In our lifting cylinder the piston runs in a thin liner, 48 mm outside. Oil for the rod side flows along the outside of that liner. Your part surrounds it and ties the two end plugs together.

Measured from each end face inward, both plugs are alike: an O-ring of 2 mm cord (polyurethane, 93 Shore A, without back-up rings) on a 47 mm floor, between 1.5 and 4.5; then a male M50 × 1 thread to 11.5. The plugs' flanges are 251 mm apart.

- Pressure: 207 bar, 330 at relief.
- Flow along the gap: 57 cm³/s, at no more than 1 m/s.
- A plastic guide ring, 60 outside, slides along the part, so stay under 56 mm there.

It works in seawater. Twenty a year.

The gap round the liner sets the bore. At 49 mm it is 0.5 mm wide, or 76 mm², and the oil runs at 0.75 m/s. Outside I take 54 mm, which leaves the guide ring nearly 3 mm of wall.

The thinnest pressed length is round the O-rings, with 1.9 mm of wall. At 330 bar the hoop stress there is 33 × 50.2/(2 × 1.9) = 436 MPa. 17-4PH stainless in condition H1025 yields at about 1000 MPa, so it carries that 2.3 times over, and it gives the ring a smooth track. In still seawater it can pit, though, above all in the crevices under the ring and at the mouths, outside the O-rings. So the mouths are packed with waterproof grease at assembly, and the cylinder is rinsed in fresh water after each dive; a barrel with pits at an O-ring's land, or in the guide ring's track, where 2.5 mm of wall holds the oil, is replaced. The part is turned from bar in that condition and passivated.

Both ends are the same, so it can't be fitted the wrong way round. Each mouth starts with a cone of 51.3 mm that leads the O-ring in. Then comes a plain land of 50.2 mm, which squeezes the 2 mm cord to 1.6. The M50 × 1 thread lies behind it, in oil and away from salt.

CAD program (CadQuery, mm):

```python
"""Cylinder barrel."""

import cadquery as cq

BARREL_D = 54
BARREL_BORE = 49
BARREL_FROM = 26
BARREL_TO = 277
BARREL_THREAD = 50
BARREL_MOUTH = 1.5
THREAD_FROM = 4.5
THREAD_TO = 11.5


def barrel_section():
    length, thread = BARREL_TO - BARREL_FROM, BARREL_THREAD / 2
    mouth = [(BARREL_BORE / 2, THREAD_TO + 1), (thread, THREAD_TO + 1), (thread, THREAD_FROM), (thread + 0.1, THREAD_FROM), (thread + 0.1, BARREL_MOUTH), (thread + 0.65, 0)]
    return [*mouth, (BARREL_D / 2, 0), (BARREL_D / 2, length), *[(r, length - z) for r, z in mouth[::-1]]]


barrel = cq.Workplane("XZ").polyline(barrel_section()).close().revolve(360, (0, 0), (0, 1))

result = barrel
```
